We hoist a battery, reckoned at 154 kg, into a van's bay from above, by four eyes on its case. I need that eye: 1,200 a year.

Take the datum midway between its two M5 screws, on the outer face of the side wall. The screws are 86 mm apart, level, and go into threads behind the wall. The case's top edge is 9.5 above them, and its nearer end is 60 along the wall.

The sling's hook needs a hole of 25. Its legs may hang anywhere from upright to 20° inward, over the lid.

Two opposite eyes may carry everything: 154 × 9.81 / 2 = 755 N each, upward. The customer wants a factor of 4 on that.

The eyes stay on in use, in dry rooms. The slot leaves 22 mm beside the wall and 117 above the case.

Each eye must hold 755 N, and four times that without yielding, on two M5 screws. I chose S355, 3 mm thick, lasered, bent, tumbled and zinc-plated.

The foot is 100 long and lies flat on the wall up to the case's top edge. Only there does the ear bend 20° inward, on a 6 mm radius, so it clears the lid and lines up with a slanting sling leg.

An upright pull is the hard case. At the top of the hole it acts 11.6 mm beside the foot's middle. Through the two 5.5 screw holes, 89 × 3²/6 = 133 mm³ remain, so 755 × 11.6 / 133 gives 66 MPa, or about 263 at four times the load. S355 yields at 355. To be proof-loaded.

The ear tapers from the full 100 to a nose of 22 radius, which leaves 10 mm of steel above the 25 hole. It ends about 43 above the case.

CAD program (CadQuery, mm):

```python
"""Lifting eye. Origin: between its screws, on the wall; x points outward. The ear leans in toward the sling."""

from math import cos, radians, sin
import cadquery as cq

CLEAR = {3: 3.4, 4: 4.5, 5: 5.5, 6: 6.6, 8: 9}  # ISO 273 clearance holes
EYE_T, EYE_LENGTH, EYE_LEAN, EYE_BEND = 3, 100, 20, 6
EYE_SCREWS, EYE_CORNER = 86, 7
EYE_FOOT = (8, 9.5)  # below and above the screw row
EYE_PEAK, EYE_NOSE = 53, 22  # where its slopes meet, and the radius between them
EYE_HOLE, EYE_HOLE_UP = 25, 20

below, above = EYE_FOOT
lean = radians(EYE_LEAN)
ear = cq.Plane(
    origin=(EYE_BEND * (cos(lean) - 1), 0, above + EYE_BEND * sin(lean)),
    xDir=(0, 1, 0),
    normal=(cos(lean), 0, sin(lean)),
)

foot = (
    cq.Workplane("YZ")
    .center(0, (above - below) / 2)
    .rect(EYE_LENGTH, above + below)
    .extrude(EYE_T)
    .edges("|X and <Z")
    .fillet(EYE_CORNER)
)
screws = (
    cq.Workplane("YZ")
    .pushPoints([(-EYE_SCREWS / 2, 0), (EYE_SCREWS / 2, 0)])
    .circle(CLEAR[5] / 2)
    .extrude(EYE_T)
)
bend = (
    cq.Workplane("XY", origin=(0, 0, above))
    .moveTo(EYE_T / 2, 0)
    .rect(EYE_T, EYE_LENGTH)
    .revolve(EYE_LEAN, (-EYE_BEND, 0, 0), (-EYE_BEND, -1, 0))
)
outline = (
    cq.Sketch()
    .polygon([(-EYE_LENGTH / 2, 0), (EYE_LENGTH / 2, 0), (0, EYE_PEAK), (-EYE_LENGTH / 2, 0)])
    .vertices(">Y")
    .fillet(EYE_NOSE)
    .reset()
    .push([(0, EYE_HOLE_UP)])
    .circle(EYE_HOLE / 2, mode="s")
    .reset()
)

result = (
    foot.cut(screws)
    .union(bend)
    .union(cq.Workplane(ear).placeSketch(outline).extrude(EYE_T))
)
```
